Two driven wheels carry a 135 g toy rover, and each also works as the crank for a waving arm. The axle runs 23 mm above the floor and ends in a hexagon 9 mm across flats, tapered 0.6 degrees a side, which fills the space from 4 to 10.2 mm outward of the wheel's inner edge; a child must be able to push the wheel on, in any of six positions, and pull it off. Nine millimetres off the axis, a link 1.4 mm thick with a 5.3 mm eye has to turn freely with its inner face 15 mm from that edge, kept on by a push-in plug with a 2.9 mm stem whose barbs catch 3.6 mm below the end they sit on. Expect 10 N from the floor and 0.1 N m of torque, on hard floors and dry paving.

An axle 23 mm up means a wheel of 46 mm. I make it 14 mm wide, which leaves 1 mm to the link. The tread has 100 shallow ribs for grip, moulded in ABS with the rest, so there is no tyre to buy or fit.

A socket that gripped all six flats would vary too much from shot to shot. Mine is 0.1 mm wider than the hexagon, and three small ribs grip it by 0.04. It ends on a ledge that stops the hexagon.

The crank pin grows out of the dished face. A 7 mm foot ends 0.2 mm short of the link, and the 5 mm pin goes on to 0.2 mm past it, so the plug seats on the pin and never clamps the link. Its 3 mm bore opens to 3.7 behind a step, where the barbs catch. Eight vanes stiffen the dish and are hollow behind, so that the walls stay even.

The part in CadQuery (millimetres):

```python
"""Wheel."""

from math import asin, cos, degrees, radians, sin, tan
import cadquery as cq

WALL = 1.3
DRAFT, PIN_DRAFT = 0.6, 0.7
PLAY = 0.2  # end play at each side of a pivot
LEAD_IN = 0.3
WHEEL_D, WHEEL_W, WHEEL_Y = 46, 14, 46
TREAD_RIBS, TREAD_DEPTH, TREAD_W = 100, 0.35, 12.8
DISH_D, DISH_FLOOR, VANE_TOP, VANES = 37.2, 10.5, 13, 8
HUB_D, HUB_START = 13.2, 4
HEX_AF = 9
HEX_L = 6.2
HEX_RIBS, HEX_RIB_D, HEX_RIB_GRIP, HEX_PLAY = 3, 1.2, 0.04, 0.1  # only three ribs in the socket grip the hexagon
CRANK_R = 9
PIN_D = 5
PIN_BORE_D = 3
PIN_FOOT_D = 7
LINK_T = 1.4
LINK_Y = 61
PLUG_GRIP = 3.6
BARB_ROOM_D = 3.7


def polar(r, angle):
    return r * cos(radians(angle)), r * sin(radians(angle))


def turned(points, x=0):
    """Revolves a profile of (radius, height) about the vertical axis at `x`."""
    return cq.Workplane("XZ", origin=(x, 0, 0)).polyline(points).close().revolve(360, (0, 0), (0, 1))


def pivot_pin(body, root, foot, end, x, deep):
    """A stepped hollow pin: a part turns on it, and a plug's barbs click behind the step in its bore, which opens at `deep`."""
    foot_r, r, bore_r = PIN_FOOT_D / 2, PIN_D / 2, PIN_BORE_D / 2
    pin = turned([(0, root), (foot_r + (foot - root) * tan(radians(DRAFT)), root), (foot_r, foot), (r, foot), (r - (end - foot) * tan(radians(DRAFT)), end - LEAD_IN), (r - LEAD_IN, end), (0, end)], x)
    step, room = end - PLUG_GRIP, BARB_ROOM_D / 2
    bore = turned([(0, end), (bore_r + 0.2, end), (bore_r, end - 0.2), (bore_r, step), (0, step)], x)
    barb_room = turned([(0, deep), (room + (step - deep) * tan(radians(PIN_DRAFT)), deep), (room, step), (0, step)], x)
    return body.union(pin).cut(bore).cut(barb_room)


def tread(d, ribs, start, end, draft=1):
    """A ribbed tyre face, largest at `start`."""
    sections = []
    for z, r in ((start, d / 2), (end, d / 2 - abs(end - start) * tan(radians(draft)))):
        ribbed = [
            cq.Edge.makeThreePointArc(*[cq.Vector(*polar(r - TREAD_DEPTH * abs(part), (k + part / 2) * 360 / ribs), z) for part in (-1, 0, 1)])
            for k in range(ribs)
        ]
        sections.append(cq.Wire.assembleEdges(ribbed))
    return cq.Workplane(obj=cq.Solid.makeLoft(sections, True))


def vane(inner, outer, start, end, inset=0, draft=0, half=90 / VANES):
    """One sector of a wheel's dish, on +x."""
    inner_half = half - degrees(asin(inset / inner))
    outer_half = half - degrees(asin(inset / outer))
    return (
        cq.Workplane("XY", origin=(0, 0, start))
        .moveTo(*polar(inner, -inner_half))
        .lineTo(*polar(outer, -outer_half))
        .threePointArc((outer, 0), polar(outer, outer_half))
        .lineTo(*polar(inner, inner_half))
        .threePointArc((inner, 0), polar(inner, -inner_half))
        .close()
        .extrude(end - start, taper=draft)
    )


def make_wheel():
    r, dish, hub = WHEEL_D / 2 - TREAD_DEPTH, DISH_D / 2, HUB_D / 2
    web, roof = DISH_FLOOR - 1.2, WHEEL_W - WALL
    shoulder = turned([(0, TREAD_W), (r - 0.25, TREAD_W), (r - 0.3, WHEEL_W), (0, WHEEL_W)]).edges("%CIRCLE and >Z").fillet(1)
    body = (
        tread(WHEEL_D, TREAD_RIBS, 0, TREAD_W)
        .union(shoulder)
        .cut(turned([(hub, WHEEL_W), (hub + 0.1, DISH_FLOOR), (dish - 0.1, DISH_FLOOR), (dish, WHEEL_W)]))
        .cut(turned([(0, 0), (r - 1.1, 0), (r - 1.35, roof), (dish + 1.2, roof), (dish + 1.1, web), (hub, web), (hub - 0.1, HUB_START), (0, HUB_START)]))
    )

    raised = vane(hub - 0.5, dish + 0.5, DISH_FLOOR, VANE_TOP, draft=1)
    hollow = vane(8.2, dish - 0.1, web, VANE_TOP - 1.2, inset=1)
    for k in range(VANES):
        body = body.union(raised.rotate((0, 0, 0), (0, 0, 1), k * 360 / VANES))
    for k in range(1, VANES):
        body = body.cut(hollow.rotate((0, 0, 0), (0, 0, 1), k * 360 / VANES))
    body = body.cut(vane(CRANK_R + 3, dish - 0.1, web, VANE_TOP - 1.2, inset=1))
    body = pivot_pin(body, DISH_FLOOR, LINK_Y - WHEEL_Y - PLAY, LINK_Y - WHEEL_Y + LINK_T + PLAY, CRANK_R, web)

    # socket for the hexagon hub, which stops on a ledge; the wheel pushes on and pulls off with about 25 N
    socket = (
        cq.Workplane("XY", origin=(0, 0, HUB_START))
        .polygon(6, (HEX_AF + HEX_PLAY) / cos(radians(30)))
        .extrude(HEX_L, taper=DRAFT)
    )
    body = (
        body.cut(socket)
        .edges()
        .filter(lambda e: e.geomType() == "LINE" and abs(e.Center().z - HUB_START) < 0.01)
        .chamfer(LEAD_IN)
    )
    crest = HEX_AF / 2 - HEX_L * tan(radians(DRAFT)) - HEX_RIB_GRIP
    rib_l = HEX_L - 2 * LEAD_IN
    for k in range(HEX_RIBS):
        x, y = polar(crest + HEX_RIB_D / 2, 90 + k * 360 / HEX_RIBS)
        rib = cq.Solid.makeCone(
            HEX_RIB_D / 2 - rib_l * tan(radians(DRAFT)),
            HEX_RIB_D / 2,
            rib_l,
            cq.Vector(x, y, HUB_START + 2 * LEAD_IN),
            cq.Vector(0, 0, 1),
        )
        body = body.union(cq.Workplane(obj=rib))
    recess = (
        cq.Workplane("XY", origin=(0, 0, HUB_START + HEX_L))
        .circle((HEX_AF - 1) / 2)
        .extrude(roof - HUB_START - HEX_L, taper=1)
    )
    return body.cut(recess)


result = make_wheel()
```
